- Function: right rear leg of a walking toy, swinging 14.5 degrees each way on a fixed hip and driven by a link.
- Datum: hip axis; Z outward, with the body's recess floor at Z -0.5; Y up the leg.
- Hip post: 4.7 mm at its end, Z 6.5, nearly parallel, cored for a 2.3 mm screw with a 6.2 mm head.
- Link eye: 6.2 mm bore between Z -11 and -4.8, coned at its mouth, 12 mm from the hip and 2.5 degrees forward of Y. It can't be seen during fitting.
- The body's wall between has a slot 15.9 mm long and 8 mm high. Free depth ends at Z -11.
- Recess: an arch of 15.8 mm radius, its centre 6.4 mm above the hip and 0.7 mm forward of it.
- Sole 48 mm below the hip.
- Load: 30 N at the hoof, so 120 N at the link.
- Quantity: 200,000 a year.

Everything turns on the pin that meets the link. It takes 120 N at about Z -6.6 and is rooted in ribs that begin at Z 0.5, so it bends with 120 × 7.1 = 850 N·mm.

I make it a 6 mm tube with a 3.2 mm bore, which avoids a thick lump that would sink. Two gussets widen it to 8.6 mm in the direction of the pull and stop just short of the link. Tube and gussets together see about 35 MPa. That is close for ABS and has to be tested. Crossed ribs tie the root to the hub and the thigh.

The pin's end is chamfered 0.7 mm, so that it finds the link's cone blind.

The leg is injection moulded in ABS with 1.5 mm walls, open inward, with pin, hub and well along the mould's opening. The screw seat lies 0.3 mm below the post's end, so the screw tightens on the post and the leg swings freely.

The model, in CadQuery:

```python
"""Hind leg right, built on the brief's datum.

The floor, PIVOT_END, DRIVE_PIN_END and LINK_Z are heights from the toy's middle plane, which lies 20.1 mm inward of that datum's Z 0.
"""

import math
import cadquery as cq

WALL = 1.5  # of the shells
DRAFT, FIT_DRAFT = 0.75, 0.6  # degrees, on bosses and ribs, and on faces that fit
LEAN = math.tan(math.radians(2))  # draft of the skins
SKIRT = 1.0  # skins run on so far under the parting plane
LEAD_IN = 0.5  # chamfer at the mouths of bores, sockets and slots
HIND_LEG = (
    [(0.5, 20),
     (9.2, 16.5, -8, 16.5, 9),
     (12.8, 8, -11.8, 8, 13.8, 2.2, 2.2),
     (10.2, 0, -10.2, 0, 13.2, 2.2, 2.2),
     (6, -6, -8.3, -7, 12, 2.3, 2.3),
     (5, -13, -11, -15, 13, 2.3, 2.3),
     (3.8, -21, -10.6, -22, 12, 2.3, 2.3),
     (5, -27, -13.3, -31, 13.6, 2.3, 2.3),
     (5, -31, -11.8, -36.5, 11.8, 2.3, 2.3),
     (8.5, -34.3, -12.8, -39, 13.6, 2.3, 2.3),
     (10.4, -42, -13, -43.3, 14.5, 2.4, 2.4),
     (10, -46.9, -11.2, -46.9, 13.1, 2.4, 2.4),
     (-0.6, -48.4)],
    (72, 21))
HIP_ARM = 12
HIND_LEAN = 2.5  # the leg's forward set against its lever
HIND_FLOOR, LEG_GAP = 19.6, 0.5  # floor of the recess, and the leg's gap to it
PIVOT_D, PIVOT_END, PIVOT_PLAY = 4.7, 26.6, 0.24  # hip posts at their ends
LEG_WELL_D, LEG_HUB_D, END_PLAY = 6.8, 9.2, 0.3
DRIVE_PIN_D, DRIVE_PIN_BORE, DRIVE_PIN_ROOT, DRIVE_PIN_END = 6, 3.2, 8.6, 11.5
LINK_Z = (13.5, 15.3)


def running(steps):
    """The distances along a chain of steps, from 0."""
    run = [0]
    for step in steps:
        run.append(run[-1] + step)
    return run


def span(knots, s):
    """The index of the span between knots that holds s."""
    return min(sum(knot <= s for knot in knots), len(knots) - 1) - 1


def through(knots, values):
    """A smooth curve through the values that doesn't overshoot a step."""
    gaps = [b - a for a, b in zip(knots, knots[1:])]
    rates = [(b - a) / g for a, b, g in zip(values, values[1:], gaps)]
    slopes = [(p * h + q * g) / (g + h) for p, q, g, h in zip(rates, rates[1:], gaps, gaps[1:])]
    slopes = [math.copysign(min(abs(s), 2.5 * abs(p), 2.5 * abs(q)), s) for s, p, q in zip(slopes, rates, rates[1:])]
    slopes = [2 * rates[0] - slopes[0], *slopes, 2 * rates[-1] - slopes[-1]]

    def value(s):
        k = span(knots, s)
        t, g = (s - knots[k]) / gaps[k], gaps[k]
        return (1 - t) ** 2 * ((1 + 2 * t) * values[k] + t * g * slopes[k]) + t * t * ((3 - 2 * t) * values[k + 1] + (t - 1) * g * slopes[k + 1])

    return value


def spaced(items, steps, count):
    """So many items at even distances along a chain of them."""
    run, out = running(steps), []
    for i in range(count):
        s = run[-1] * i / (count - 1)
        k = span(run, s)
        out.append(tuple(a + (b - a) * (s - run[k]) / steps[k] for a, b in zip(items[k], items[k + 1])))
    return out


def arch(x, y, turn, half, high, full_a, full_b, crown, count):
    """Points on one section, from foot a over the crown to foot b."""
    points = []
    for k in range(count):
        t = math.pi / 2 * (1 - math.cos(math.pi * k / (count - 1)))
        full, reach = (full_a, crown) if t < math.pi / 2 else (full_b, crown - 1)
        c, s = abs(math.cos(t)), abs(math.sin(t))
        r = (c**full + s**full) ** (-1 / full)
        across = half * (2 * crown - 1 - 2 * reach * r * c)
        points.append((x + across * math.cos(turn), y + across * math.sin(turn), (high + SKIRT) * r * s - SKIRT))
    return points


def arches(rows, along, across):
    """Sections at even steps from tip to tip. Widths and heights are blended as squares, which rounds the tips."""
    table = []
    for r in rows[1:-1]:
        turn = math.pi + math.atan2(r[1] - r[3], r[0] - r[2])
        half = math.dist(r[:2], r[2:4]) / 2
        table.append(((r[0] + r[2]) / 2, (r[1] + r[3]) / 2, turn, half**2, (r[4] + SKIRT) ** 2, *r[5:], *(2, 2, 0.5)[len(r) - 5 :]))
    table = [(*rows[0], table[0][2], 0, 0, *table[0][5:]), *table, (*rows[-1], table[-1][2], 0, 0, *table[-1][5:])]
    knots = running(math.dist(a[:2], b[:2]) for a, b in zip(table, table[1:]))
    curves = [through(knots, column) for column in zip(*table)]

    def section(s, count):
        x, y, turn, half, high, *shape = (curve(s) for curve in curves)
        return arch(x, y, turn, math.sqrt(max(half, 0)), math.sqrt(max(high, 0)) - SKIRT, *shape, count)

    fine = [knots[-1] * (1 - math.cos(math.pi * k / 800)) / 2 for k in range(801)]
    fine = [(s, section(s, 3)) for s in fine]
    fine = [(s, ends) for s, ends in fine if ends[1][2] > -0.4 * SKIRT]
    steps = [sum(map(math.dist, a, b)) for (_, a), (_, b) in zip(fine, fine[1:])]
    sections = [section(s, 161) for s, in spaced([(s,) for s, _ in fine], steps, along)]
    return [spaced(points, list(map(math.dist, points, points[1:])), across) for points in sections]


def net(form, grow=0.0):
    """The points of a skin, grown outward (+) or inward (-)."""
    rows, (along, across) = form
    grid = arches(rows, along, across)

    def normal(i, j):
        u = cq.Vector(grid[min(i + 1, along - 1)][j]) - cq.Vector(grid[max(i - 1, 0)][j])
        v = cq.Vector(grid[i][min(j + 1, across - 1)]) - cq.Vector(grid[i][max(j - 1, 0)])
        return u.cross(v).normalized()

    def point(i, j):
        x, y, z = grid[i][j]
        nx, ny, nz = (normal(i, j) * outward).toTuple()
        z += grow * nz * min(1, (z + SKIRT) / (2 * SKIRT))
        return cq.Vector(x + nx * (grow - LEAN * z), y + ny * (grow - LEAN * z), z)

    outward = math.copysign(1, normal(along // 2, across // 2).z)
    return [[point(i, j) for j in range(across)] for i in range(along)]


def skin(form, grow=0.0):
    """The solid half body of a form."""
    grid = net(form, grow)
    for end in (0, -1):  # the two end sections are flat, so that they can be capped
        a, b, count = grid[end][0], grid[end][-1], len(grid[end]) - 1
        turns = [math.pi * k / count for k in range(count + 1)]
        grid[end] = [a + (b - a) * ((1 - math.cos(t)) / 2) + cq.Vector(0, 0, 0.4 * SKIRT * math.sin(t)) for t in turns]
    sections = [
        cq.Wire.assembleEdges([cq.Edge.makeSpline(p, parameters=list(range(len(p)))), cq.Edge.makeLine(p[-1], p[0])])
        for p in grid
    ]
    return cq.Workplane(obj=cq.Solid.makeLoft(sections))


def post(at, d, z0, z1, flare=DRAFT):
    """A round post along Z, d across at z0. It widens toward z1 by flare (degrees)."""
    high = abs(z1 - z0)
    end_radius = d / 2 + high * math.tan(math.radians(flare))
    return cq.Workplane(obj=cq.Solid.makeCone(d / 2, end_radius, high, cq.Vector(*at, z0), cq.Vector(0, 0, z1 - z0)))


def block(x0, x1, y0, y1, z0, z1, flare=DRAFT):
    """A block with these sides at z0. It widens toward z1 by flare (degrees)."""
    g = abs(z1 - z0) * math.tan(math.radians(flare))
    return (
        cq.Workplane("XY", origin=((x0 + x1) / 2, (y0 + y1) / 2, z0))
        .rect(x1 - x0, y1 - y0)
        .workplane(offset=z1 - z0)
        .rect(x1 - x0 + 2 * g, y1 - y0 + 2 * g)
        .loft(ruled=True)
    )


def lead_in(at, d, z, inward, size=LEAD_IN):
    """The chamfer at the mouth z of a bore that runs inward (1 or -1) along Z."""
    return post(at, d - 0.4, z + inward * (size + 0.2), z - inward * 0.1, 45)


def under():
    """All that lies under the parting plane."""
    return cq.Workplane("XY", origin=(-140, -80, -25)).box(260, 260, 25, centered=False)


HIND_RIM = HIND_FLOOR + LEG_GAP


def leg_outside():
    seat = PIVOT_END - END_PLAY - HIND_RIM
    return skin(HIND_LEG).cut(post((0, 0), LEG_WELL_D, seat, 20))


def drive_pin_stem(link_face):
    """A tube with a coned end, two gussets that end at the link, and the ribs that tie it to hub and thigh."""
    at, end = (0, HIP_ARM), DRIVE_PIN_END - HIND_RIM
    return (
        post(at, DRIVE_PIN_D - 0.1, end, 20, FIT_DRAFT)
        .edges("<Z")
        .chamfer(0.7)
        .union(block(-DRIVE_PIN_ROOT / 2, DRIVE_PIN_ROOT / 2, HIP_ARM - 0.55, HIP_ARM + 0.55, link_face, 20, FIT_DRAFT))
        .union(block(-0.5, 0.5, 0, 22, 0.5, 20, FIT_DRAFT))
        .union(block(-14, 14, HIP_ARM - 0.5, HIP_ARM + 0.5, 0.5, 20, FIT_DRAFT))
        .cut(post(at, DRIVE_PIN_BORE, end, 21, -FIT_DRAFT))
    )


def leg_inside():
    """The hollow with the hub, and the hind leg's hollow drive pin on its crossed ribs."""
    link_face = LINK_Z[1] + 0.2 - HIND_RIM
    hub_face = END_PLAY - LEG_GAP
    return (
        skin(HIND_LEG, -WALL)
        .union(under())
        .cut(post((0, 0), LEG_HUB_D, hub_face, 20))
        .cut(drive_pin_stem(link_face).rotate((0, 0, 0), (0, 0, 1), -HIND_LEAN))
        .union(lead_in((0, 0), PIVOT_D + PIVOT_PLAY + 0.15, hub_face, 1))
        .union(post((0, 0), PIVOT_D + PIVOT_PLAY, PIVOT_END - HIND_RIM, LINK_Z[0] - HIND_RIM, FIT_DRAFT))
    )


outside = leg_outside()
inside = leg_inside()

shell = (
    outside
    .union(cq.Workplane("XY", origin=(-135, -75, -15 - SKIRT / 2)).box(250, 250, 15, centered=False))
    .cut(inside)
)

result = shell
```
